- Moving front of an air slide; carries a 4.5 kg tool.
- Datum: middle of the tool face, x across, y up.
- Two guide shafts, 12.69 mm across, tapped 1/4-20, meet its back at x = ±34.925. They must be able to settle to the fixed block's pitch before tightening.
- A coupling housing, tapped #8-32 at (−9, −9) and (9, 9), lies on the back.
- Tools use two #10-32 screws 38.1 mm apart and two 3/16 in dowels 44.45 mm apart, 7.5 mm above them. The face must stay flat.
- It must also bolt, from behind, to another slide's side: #6-32 holes at x = ±42.86, y = ±10.8, threaded 6.5 mm deep.
- A base surface runs 15.5 mm below the axis.
- Blow at the stops: 1.05 kN at each shaft.
- Make 1,200 a year; low moving mass matters.

Moving mass has to be stopped at every stroke, so the plate is 6061-T6, milled from flat bar and hard anodised against wear from tool changes.

It is 101.6 mm wide, which takes in the outer screw pattern, and 30 mm high, which clears the base by 0.5 mm. The thickness is 15.9 mm. If the whole 2.1 kN acted at the centre between the shafts, bending would be 2,100 × 69.85 / 4 over 1,260 mm³, or 29 MPa.

Both shaft seats are bored in one set-up, 12.73 mm across and 2.5 mm deep. The 0.04 mm of play lets the shafts find their pitch. Screw heads for shafts and coupling lie 0.5 mm below the tool face.

The corner holes are counterbored 5.5 mm from the back, so #6-32 × 5/8 in screws reach 5.5 mm into the other slide. A second #10-32 pair, 31.75 mm apart, sits lower on the face.

The model, in CadQuery:

```python
"""Tool plate. Origin: the middle of the tool face; z runs to the back, y is up."""

import cadquery as cq

INCH = 25.4
EDGE = 0.3  # broken edges
UNC_8_D = 0.164 * INCH
UNF_10_D, UNF_10_DRILL = 0.19 * INCH, 4.1
UNC_QUARTER_D = INCH / 4
SHAFT_SCREW_CLEAR, SHAFT_SCREW_CBORE = 6.8, 13 / 32 * INCH
COUPLING_SCREW_CLEAR, COUPLING_SCREW_CBORE = 4.5, 7.5
HEAD_SINK = 0.5  # heads lie below the tool face
SHAFT_PITCH = 2.75 * INCH
BOLT_PITCH, BOLT_Y = 1.5 * INCH, 62.5
DOWEL_D, DOWEL_DEPTH = 3 / 16 * INCH, 6  # for 3/16 in dowel pins
DOWEL_PITCH, DOWEL_OFFSET = 1.75 * INCH, 7.5
SIDE_SPAN, SIDE_ROWS = 3.375 * INCH, 21.6  # #6-32 pattern in each side, which the corner holes of another slide's plate match
SHAFT_D = INCH / 2
PLATE_W, PLATE_H, PLATE_T = 4 * INCH, 30, 5 / 8 * INCH
SHAFT_SEAT_D, SHAFT_SEAT_DEPTH = SHAFT_D + 0.03, 2.5  # the shafts settle to the block's pitch before they are tightened
PLATE_BOLT_UP = 3  # the block's bolt and dowel pattern, repeated in the tool face
PLATE_PAIR_PITCH, PLATE_PAIR_DOWN = 1.25 * INCH, 7.5
PLATE_THREAD_L, PLATE_DRILL_L = 9.5, 12
CORNER_CBORE_D, CORNER_CBORE_DEPTH = INCH / 4, 5.5  # for #6-32 x 5/8 in socket head screws into another slide's side
HOUSING_SCREW_AT = 9  # on the diagonal
SHAFT_X = SHAFT_PITCH / 2
BOLTS = [(side * BOLT_PITCH / 2, BOLT_Y) for side in (-1, 1)]
DOWELS = [(side * DOWEL_PITCH / 2, BOLT_Y - DOWEL_OFFSET) for side in (-1, 1)]
SIDE_HOLES = [(k * SIDE_SPAN / 2, row * SIDE_ROWS / 2) for row in (-1, 1) for k in (row, 0, -row)]
SHAFT_HOLES = [(-SHAFT_X, 0), (SHAFT_X, 0)]
COUPLING_HOLES = [(side * HOUSING_SCREW_AT, side * HOUSING_SCREW_AT) for side in (-1, 1)]
PLATE_DOWELS = [(x, PLATE_BOLT_UP + DOWEL_OFFSET) for x, _ in DOWELS]
PLATE_TAPPED = [(x, PLATE_BOLT_UP) for x, _ in BOLTS] + [(side * PLATE_PAIR_PITCH / 2, -PLATE_PAIR_DOWN) for side in (1, -1)]
PLATE_CORNERS = [hole for hole in SIDE_HOLES if hole[0]]

tool_face = cq.Workplane("XY")
back = cq.Workplane("XY", origin=(0, 0, PLATE_T))

plate = tool_face.rect(PLATE_W, PLATE_H).extrude(PLATE_T).edges("#Z").chamfer(EDGE)

# Back: seats of the shafts, and the counterbored corner holes
plate = (
    plate.copyWorkplane(back)
    .pushPoints(SHAFT_HOLES)
    .hole(SHAFT_SEAT_D, SHAFT_SEAT_DEPTH)
    .faces(">Z")
    .edges("%CIRCLE")
    .chamfer(EDGE)
)
plate = (
    plate.copyWorkplane(back)
    .pushPoints(PLATE_CORNERS)
    .cboreHole(UNF_10_D, CORNER_CBORE_D, CORNER_CBORE_DEPTH)
)

# Tool face: screws of the shafts and the coupling, and the user's pattern
for holes, d, depth in (
    (SHAFT_HOLES, SHAFT_SCREW_CLEAR, PLATE_T),
    (SHAFT_HOLES, SHAFT_SCREW_CBORE, UNC_QUARTER_D + HEAD_SINK),
    (COUPLING_HOLES, COUPLING_SCREW_CLEAR, PLATE_T),
    (COUPLING_HOLES, COUPLING_SCREW_CBORE, UNC_8_D + HEAD_SINK),
    (PLATE_TAPPED, UNF_10_DRILL, PLATE_DRILL_L),
    (PLATE_TAPPED, UNF_10_D, PLATE_THREAD_L),
    (PLATE_DOWELS, DOWEL_D, DOWEL_DEPTH),
):
    plate = plate.cut(tool_face.pushPoints(holes).circle(d / 2).extrude(depth))

result = plate
```
